A robot arm's upper tube has a hollow rotary joint at each end, and this housing ties joint to tube: two a robot, 40 a year. Heights in mm are along the joint's axis from where the tube's axis crosses it. A bearing ring 100 x 13 sits from -60 to -47, under a clamp ring with eight M4 screws on a 108 circle at -61. A gear ring 85 x 10 seats at -12.2, with twelve M4 on 75. A 42 x 7 bearing starts at -6, a 70 x 18 stator at 7; a shield with four M3 on 100 lies at 33. A 120 mm cap meets it at 39.5, on a seam rising 20 degrees toward the tube. The tube's flange, 70.5 out, has a 96 spigot, 11.5 long, with an O-ring, eight M4 screws on 106 and a 4 mm dowel. Wires pass from cap to tube. It bends with 120 N m, outdoors.

The shape is a barrel with a side outlet, hollow nearly throughout. Milled from solid, most of a 5 kg block would become chips, so it is sand cast in A356 with a core for the wires' way, then bored.

A wall 13 mm thick crosses the barrel between gear and motor. It takes the gear ring's M4 threads, 9 mm deep, and the front bearing. All other seats step outward from it, so each can be bored from its own end. At the cap the barrel's wall is 4.5 mm, and four curved pockets round the stator save weight.

The outlet has a 96 mm socket, 12 deep, so the 11.5 mm spigot seats on its flange. Its mouth opens at 20 degrees to lead in the O-ring. Under 120 N m the worst flange screw sees 4 x 120 / (8 x 0.106) = 570 N, little for M4.

The model, in FreeCAD:

```python
"""Upper arm housing."""

import math
import FreeCAD as App
import Part
from FreeCAD import Vector

X, Y, Z = Vector(1, 0, 0), Vector(0, 1, 0), Vector(0, 0, 1)
PITCH = {3: 0.5, 4: 0.7}
TAP_DRILL = {3: 2.5, 4: 3.3}
LEAD_IN = 0.5  # chamfer on spigots and bores
BOND_PLAY = 0.05  # round a bonded seat
CLOSE_PLAY = 0.03
RELIEF = 0.5  # a spigot with a shoulder ends short of its socket's floor


def hole(place, d, depth):
    """A hole's cutter. The place lies on the face, with its z pointing out of the material."""
    return Part.makeCylinder(d / 2, depth, Vector(0, 0, -depth)).transformed(place.toMatrix())


def tapped(body, places, m, depth):
    """Cuts blind tapped holes into the body."""
    body = body.cut([hole(place, m, depth) for place in places])
    return body.cut([hole(place, TAP_DRILL[m], depth + 3 * PITCH[m]) for place in places])


def bolt_circle(d, count, z, start=0.0, up=True):
    place = App.Placement(Vector(d / 2, 0, z), App.Rotation(X, 0 if up else 180))
    return [App.Placement(Vector(), App.Rotation(Z, start + 360 * k / count)) * place for k in range(count)]


def bore(d, low, high):
    return Part.makeCylinder(d / 2, high - low, Vector(0, 0, low))


PILLARS, PILLAR_BOSS = 4, 9  # they carry shield, board and cap
SOCKET_LEAD = 1.5
SEAL_LEAD_ANGLE = 20  # to ISO 3601-2; the edges of lead-ins and cross holes are polished round, and the ring goes in with a lubricant that dries off
SEAL_LEAD_SLOPE = math.tan(math.radians(SEAL_LEAD_ANGLE))

d = 120  # barrel
wall = 4.5  # at the cap's seam
end = -65  # clamp ring's outer face
ring_t = 4
ring_circle = 108
seam = 39.5  # where the cap's seam crosses the axis
slant = 20  # of the seam, which rises toward the outlet
top = 69
outlet_d = 116
outlet_x = 70.5
spigot_d = 96
spigot_l = 12
m = 4  # screws of rings, flanges and circular splines
count = 8
cavity_d = 86  # behind the spigot
core_d = 98  # metal left round the gear
bearing = (70, 100, 13)  # crossed roller: bore, outside, width
plate_t = 3
cup_l = 21.8  # flexspline: length to the circular spline
spline = (85, 10, 75, 12)  # circular spline: outside, width, bolt circle, screws
rotor_bearing = (30, 42, 7)  # bore, outside, width
front_z = -6  # front rotor bearing
motor = (70, 51, 40, 18, 5)  # stator outside, stator bore, rotor bore, stack, end winding
pillar_circle = 100

# The levels along the axis, from the output up.
face = end + ring_t  # housing's end
bearing_z = face + 1
hub_z = bearing_z + bearing[2]
boss_z = hub_z + plate_t
spline_z = boss_z + cup_l
wall_z = spline_z + spline[1]
floor_z = front_z + rotor_bearing[2]
stack_z = floor_z + 1 + motor[4]
stack_top = stack_z + motor[3]
deck_z = stack_top + motor[4] + 3
room_d = d - 2 * wall
collar_d = room_d - 1  # where the housing rises inside the cap
lip_d = rotor_bearing[1] - 3  # against an outer ring

KIDNEY = (87, 104, -5, 60)  # lightening pockets of the large housing: inside, outside, floor, span
FLANGE_CIRCLE = 106  # screws of the upper arm's flanges
FLANGE_PIN = (4, 10)  # clocks such a flange on its housing
ALONG_OUTLET = App.Placement(Vector(), App.Rotation(Y, 90))
outlet_face = App.Placement(Vector(outlet_x, 0, 0), App.Rotation(Y, 90))


def socket():
    """The room for a spigot, below the outlet's face."""
    r = spigot_d / 2
    section = [(0, 0), (r + SOCKET_LEAD * SEAL_LEAD_SLOPE, 0), (r, -SOCKET_LEAD), (r, -spigot_l), (0, -spigot_l), (0, 0)]
    profile = Part.Face(Part.makePolygon([Vector(outlet_x + z, 0, -x) for x, z in section]))
    return profile.revolve(Vector(), X, 360)


def outlet_cavity():
    """The cored way from the outlet up to the cap."""
    cavity = Part.makeCylinder(cavity_d / 2, outlet_x).transformed(ALONG_OUTLET.toMatrix())
    cavity = cavity.cut(bore(core_d, -d / 2, d / 2))
    for place in bolt_circle(pillar_circle, PILLARS, 0, 180 / PILLARS):
        cavity = cavity.cut(Part.makeCylinder(PILLAR_BOSS / 2, d, place.Base - Vector(0, 0, d / 2)))
    return cavity


def kidneys(top):
    inside, outside, floor, span = KIDNEY
    middle, end_r = (inside + outside) / 4, (outside - inside) / 4
    a = math.radians(span / 2)

    def at(r, angle, along=0.0):
        return Vector(r * math.cos(angle) - along * math.sin(angle), r * math.sin(angle) + along * math.cos(angle), floor)

    slot = Part.Wire([
        Part.Arc(at(outside / 2, -a), at(outside / 2, 0), at(outside / 2, a)).toShape(),
        Part.Arc(at(outside / 2, a), at(middle, a, end_r), at(inside / 2, a)).toShape(),
        Part.Arc(at(inside / 2, a), at(inside / 2, 0), at(inside / 2, -a)).toShape(),
        Part.Arc(at(inside / 2, -a), at(middle, -a, -end_r), at(outside / 2, -a)).toShape(),
    ])
    pocket = Part.Face(slot).extrude(Vector(0, 0, top - floor))
    pocket = pocket.makeFillet(3, [e for e in pocket.Edges if e.CenterOfMass.z < floor + 0.01])
    return [pocket.rotated(Vector(), Z, 360 * k / PILLARS) for k in range(PILLARS)]


def housing():
    # Diameter and the level of its floor: from the output's end, and from the cap's end.
    gear_bores = [(bearing[1], hub_z), (spline[0] + 4, spline_z), (spline[0], wall_z), (lip_d, front_z)]
    motor_bores = [(room_d, deck_z), (motor[0] + BOND_PLAY, stack_z), (motor[0] - 2, floor_z), (rotor_bearing[1] + CLOSE_PLAY, front_z)]

    above_seam = Part.makeBox(4 * d, 4 * d, 2 * d, Vector(-2 * d, -2 * d, 0))
    above_seam = above_seam.transformed(App.Placement(Vector(0, 0, seam), App.Rotation(Y, -slant)).toMatrix())
    body = bore(d, face, top).cut(above_seam)
    body = body.fuse(bore(collar_d, 0, deck_z)).removeSplitter()
    body = body.fuse(Part.makeCylinder(outlet_d / 2, outlet_x, Vector(), X)).removeSplitter()

    for bore_d, floor in gear_bores:
        body = body.cut(bore(bore_d, face, floor))
    for bore_d, floor in motor_bores:
        body = body.cut(bore(bore_d, floor, top))
    for (bore_d, _), mouth in ((gear_bores[0], face), (gear_bores[2], spline_z)):
        body = body.cut(Part.makeCone(bore_d / 2 + LEAD_IN, bore_d / 2, LEAD_IN, Vector(0, 0, mouth)))
    for (bore_d, _), mouth in ((motor_bores[1], deck_z), (motor_bores[3], floor_z)):
        body = body.cut(Part.makeCone(bore_d / 2, bore_d / 2 + LEAD_IN, LEAD_IN, Vector(0, 0, mouth - LEAD_IN)))
    body = body.removeSplitter()

    body = body.cut(outlet_cavity()).removeSplitter()
    for pocket in kidneys(deck_z + 1):
        body = body.cut(pocket)
    body = body.cut(socket()).removeSplitter()

    ring_screws = bolt_circle(ring_circle, count, face, 180 / count, up=False)
    spline_screws = bolt_circle(spline[2], spline[3], wall_z, 180 / spline[3], up=False)
    pillars = bolt_circle(pillar_circle, PILLARS, deck_z, 180 / PILLARS)
    flange_screws = [outlet_face * place for place in bolt_circle(FLANGE_CIRCLE, count, 0, 180 / count)]
    flange_pin = outlet_face * App.Placement(Vector(FLANGE_CIRCLE / 2, 0, 0), App.Rotation())
    body = tapped(body, ring_screws, m, 2 * m + 2.5)
    body = tapped(body, spline_screws, m, 2 * m + 1)
    body = tapped(body, pillars, 3, 8.5)
    body = tapped(body, flange_screws, m, 8)
    body = body.cut(hole(flange_pin, FLANGE_PIN[0], FLANGE_PIN[1] / 2 + RELIEF))
    return body.removeSplitter()


result = housing()
Part.show(result)
```
